In a walking robot's hip, an upright servo turns with the leg while a yoke holds its output still. This part grips that servo and carries the next servo's bracket below. Sizes are in mm from the servo's centre at the underside of its lugs; x points out along the leg, z up.

- Servo: 40.4 × 20, down to z = −26.7; four M3 lug screws on 49.5 × 10; turning axis at x = −10.1.
- Yoke: an upright web 24 wide, its inner face 22 inboard of the axis. Its lower ear has a 12 radius about the axis, between z = −28.2 and −30.2.
- The leg swings 60° toward −y and 20° toward +y.
- The lower bracket's flat top is at z = −34, with M2.5 screws coming up at x = 11 and 22, y = ±6.
- The leg twists that joint about y with up to 2.6 N m.
- Eight a year, for indoor use.

The yoke leaves room for a wall on one side only. The wall's inboard corner lies 17.4 mm behind the axis and 14 mm beside it, so it turns on a 22.3 mm radius, more than the 22 mm to the web. On the +y side it moves away from the web in the 60° swing, and at 20° the other way 0.9 mm remains.

The cradle is folded from 2 mm 5052-H32. Two 7 mm tabs under the servo's lugs are tapped M3. A foot flange, 26 mm wide, turns in beneath the servo. It starts at x = 5, which is 3.1 mm clear of the yoke's round ear, and ends with the cradle at 27.5.

The flange is the weak section: 2,600 / (22.5 × 2² / 3) = 87 MPa in shear, just under the 92 to 110 at which this sheet yields. Its four holes take clinch nuts, which fit in the 5.3 mm under the servo. Holes are finished in a jig after folding.

CAD program (FreeCAD, mm):

```python
"""Swing cradle. A plain wall, with a foot flange at its outboard (+x) end, under which the lower bracket hangs."""

import FreeCAD as App
import Part
from FreeCAD import Vector

THICK = 2
M3 = 3
CLINCH_HOLE = 4.2
SERVO_WIDTH = 20
LUG_PITCH_X = 49.5
LUG_PITCH_Y = 10
CRADLE_LENGTH, CRADLE_FACE, CRADLE_GAP, CRADLE_BOTTOM = 55, 14, 41, -26
CRADLE_WALL = CRADLE_FACE - THICK / 2
GRID_X = 11
GRID_Y = 12
JOINING_ROWS = (GRID_X, 2 * GRID_X)  # where the foot flange's holes lie along x, from the cradle's middle
FOOT_FLANGE_Z, FOOT_FLANGE_FROM, FOOT_FLANGE_WIDTH = -34, 5, 26
LUGS = [(i * LUG_PITCH_X / 2, j * LUG_PITCH_Y / 2) for i in (-1, 1) for j in (-1, 1)]


def bent_section(corners, thickness, x):
    """Section of a strip with one square bend, from the (y, z) corners of its middle line, in the plane at x."""
    start, corner, end = [Vector(x, y, z) for y, z in corners]
    u = (start - corner).normalize()
    v = (end - corner).normalize()
    half = thickness / 2
    radius = 1.5 * thickness
    outer, inner = radius + half, radius - half
    centre = corner + (u + v) * radius
    middle = (u + v).normalize()

    p1, p2 = start - v * half, centre - v * outer
    p3, p4 = centre - u * outer, end - u * half
    p5, p6 = end + u * half, centre - u * inner
    p7, p8 = centre - v * inner, start + v * half
    edges = [
        Part.LineSegment(p1, p2).toShape(),
        Part.Arc(p2, centre - middle * outer, p3).toShape(),
        Part.LineSegment(p3, p4).toShape(),
        Part.LineSegment(p4, p5).toShape(),
        Part.LineSegment(p5, p6).toShape(),
        Part.Arc(p6, centre - middle * inner, p7).toShape(),
        Part.LineSegment(p7, p8).toShape(),
        Part.LineSegment(p8, p1).toShape(),
    ]
    return Part.Face(Part.Wire(edges))


def cradle_blank():
    """A wall along the servo's +y side, with a tab under each lug; x = 0 is the servo's middle. The tabs are tapped for the lug screws"""
    section = bent_section(
        [(CRADLE_WALL, CRADLE_BOTTOM), (CRADLE_WALL, -THICK / 2), (-SERVO_WIDTH / 2, -THICK / 2)],
        THICK,
        -CRADLE_LENGTH / 2,
    )
    blank = section.extrude(Vector(CRADLE_LENGTH, 0, 0))
    gap = Part.makeBox(CRADLE_GAP, 2 * CRADLE_FACE, 2 * THICK, Vector(-CRADLE_GAP / 2, -CRADLE_FACE, -2 * THICK))
    blank = blank.cut(gap)
    for x, y in LUGS:
        blank = blank.cut(Part.makeCylinder(M3 / 2, THICK, Vector(x, y, -THICK)))
    return blank


foot = FOOT_FLANGE_Z + THICK / 2
flange = bent_section(
    [(CRADLE_WALL, CRADLE_BOTTOM), (CRADLE_WALL, foot), (CRADLE_FACE - FOOT_FLANGE_WIDTH, foot)],
    THICK,
    FOOT_FLANGE_FROM,
).extrude(Vector(CRADLE_LENGTH / 2 - FOOT_FLANGE_FROM, 0, 0))
cradle = cradle_blank().fuse(flange).removeSplitter()
for x in JOINING_ROWS:
    for y in (-GRID_Y / 2, GRID_Y / 2):
        cradle = cradle.cut(Part.makeCylinder(CLINCH_HOLE / 2, THICK, Vector(x, y, FOOT_FLANGE_Z)))

result = cradle
Part.show(result)
```
